A Venus lander's round pressure hull is bolted together at its waist, and the bolted flanges must be kept from the 490 °C gas outside, which presses with over 90 bar and gets in behind the outer belt. Measured from the hull's centre line and the joint's mid-plane, the flanges have an outer radius of 456 mm and reach 35.5 mm up and down. The insulation above ends 36 mm over the mid-plane; soft packing fills whatever is left below the flanges. Screw tips of the outer belt reach in to radius 507 mm. The pieces go on from the side after the hull is closed, are bonded in place and carry only their own weight. We need 12 a year, six for each lander.

The insulation has to go on from the side, so each layer is two half rings that slide in from opposite directions. The inner radius is 456.5 mm, which leaves 0.5 mm round the flange. The outer radius of 506.5 mm stays 0.5 mm inside the screw tips, so the insulation is 50 mm thick in the direction of the heat.

Each piece is 25 mm high. Three layers make 75 mm and cover the flanges from 36 mm above the mid-plane to 39 mm below it. All six pieces are alike, flat and square-edged, so they are cut from foam slab on a router and need no mould. A laser would melt and glaze mineral foam of this thickness. The foam must be a mineral grade with open cells, since an organic one won't last at 490 °C, and closed cells would be crushed by the 90 bar outside.

The model, in build123d:

```python
"""Waist insulation, one half ring. Z is the hull's centre line; z = 0 is the underside of the piece, not the joint's mid-plane."""

from build123d import *

FLANGE_R = 456
BLANKET_R = (FLANGE_R + 0.5, 508.5)
BLANKET_T = 25
WAIST_R = BLANKET_R[1] - 2


def outline(points, plane=Plane.XZ, radii=()):
    """A closed sketch through the points; radii pairs corners with their roundings."""
    face = Face(Wire.make_polygon(points))
    for corner, radius in radii:
        face = face.fillet_2d(radius, [face.vertices().sort_by_distance((*corner, 0))[0]])
    return plane * (face if face.normal_at().Z > 0 else -face)


def band(radius, thickness, low, high):
    return outline([(radius, low), (radius + thickness, low), (radius + thickness, high), (radius, high)])


with BuildPart() as half:
    revolve(band(BLANKET_R[0], WAIST_R - BLANKET_R[0], 0, BLANKET_T), Axis.Z, 180)

result = half.part
```
